This part hangs one end of a drone's crossbar on a turning pivot and lets the user set the bar's height.

Datum: the pivot axis, at the pivot's flat 36 mm face.
- Four M4 threads sit 12.5 mm above, below, left and right of the axis. Two 4 mm dowels stand out 2 mm, 12.5 mm to one side and 7 mm above and below.
- The bar has two 25 mm square arms, centred 23.5 mm each side. Their tops are 46.5 mm below the axis, with 4 mm rivets 17 and 38 mm inward of the face.
- From there the bar must move 20 mm up and 40 mm down, stop at both ends, and keep its angle to the pivot.
- A cable plug, 13.5 × 4.3 mm, passes through on the axis.
- Up to 50 N acts along the axis.

120 a year; adjusted often.

An upright face on the pivot and a level foot on the arms make an angle, so the part is folded once from 3 mm 5052. It is anodised, because powder would creep under the clamp screws.

Three upright slots give the travel. The middle one, 4.5 × 89 mm, takes the upper and lower screws. They span 29 mm, which leaves 60 mm of travel, and its ends are the stops. The plug passes between them.

One side slot is milled to 4.1 mm and runs on both dowels, so the bar keeps its angle while it moves. The other clears its screw.

The pivot's bearing is self-aligning, so it takes no moment. With the bar at its lowest, 50 N along the axis stresses the sheet most 68 mm below it, near the slots' lower ends: 3.4 N m on some 77 mm³, or 44 MPa. Sheet of 1.5 mm would see four times that, about its yield.

The foot is 68 mm wide and reaches across both arms, with four rivets.

The part in build123d (millimetres):

```python
"""Height bracket."""

import math
from build123d import *

M4_CLEAR = 4.5
PLATE_R = 2
RING_W = 22
WALL = 1.5
PITCH_FLATS = 900
GUSSET_T = 1.5
RIVET_HOLE = 4.2
REACH = 13
HUB_PCD = 25
SPACER_T = 6.5
ARM_X = 23.5
MOUNT_Z = -45
FOOT_RIVETS = (372, 393)
HEIGHT_T, HEIGHT_W, HEIGHT_FOOT, HEIGHT_TOP, HEIGHT_TOP_R = 3, 68, 56, 61, 22
HEIGHT_DOWN, HEIGHT_UP = 40, 20  # the bar's travel from where it stands
SIDE_SLOT = (-30, 50)
GUIDE_W = 4.1
ARM_TOP = MOUNT_Z - GUSSET_T
BAR_END = PITCH_FLATS / 2 - RING_W + WALL - REACH - SPACER_T  # outer face of a height bracket
FOOT_HOLES = [(x, BAR_END - y) for y in FOOT_RIVETS for x in (-ARM_X, ARM_X)]
BEND_TOP = ARM_TOP + 2 * HEIGHT_T


def height_upright(guide=GUIDE_W):
    """The bracket above its bend, y from the pivot axis. The middle slot's ends stop the travel."""
    centre, reach = HEIGHT_TOP - HEIGHT_TOP_R, (HUB_PCD + 4) / 2
    heel = Vector(HEIGHT_W / 2, BEND_TOP - centre)
    lean = math.atan2(heel.Y, heel.X) + math.acos(HEIGHT_TOP_R / heel.length)
    x, y = HEIGHT_TOP_R * math.cos(lean), centre + HEIGHT_TOP_R * math.sin(lean)
    with BuildSketch() as upright:
        with BuildLine():
            Polyline((-x, y), (-HEIGHT_W / 2, BEND_TOP), (HEIGHT_W / 2, BEND_TOP), (x, y))
            ThreePointArc((x, y), (0, HEIGHT_TOP), (-x, y))
        make_face()
        for across, width, low, high in ((0, M4_CLEAR, -reach - HEIGHT_UP, reach + HEIGHT_DOWN), (-HUB_PCD / 2, guide, *SIDE_SLOT), (HUB_PCD / 2, M4_CLEAR, *SIDE_SLOT)):
            with Locations((across, (low + high) / 2)):
                SlotOverall(high - low, width, rotation=90, mode=Mode.SUBTRACT)
    return upright.sketch


def height_foot():
    """The bracket's foot, y from the upright's outer face."""
    with BuildSketch() as foot:
        with Locations((0, HEIGHT_FOOT)):
            Rectangle(HEIGHT_W, HEIGHT_FOOT - 2 * HEIGHT_T, align=(Align.CENTER, Align.MAX))
        fillet(foot.vertices().group_by(Axis.Y)[-1], PLATE_R)
        with Locations(*FOOT_HOLES):
            Circle(RIVET_HOLE / 2, mode=Mode.SUBTRACT)
    return foot.sketch


with BuildPart() as bracket:
    extrude(Plane.XY.offset(ARM_TOP) * height_foot(), amount=HEIGHT_T)
    revolve(bracket.faces().sort_by(Axis.Y)[0], Axis((0, 2 * HEIGHT_T, BEND_TOP), (-1, 0, 0)), 90)
    extrude(Plane.XZ * height_upright(), amount=-HEIGHT_T)

result = bracket.part
```
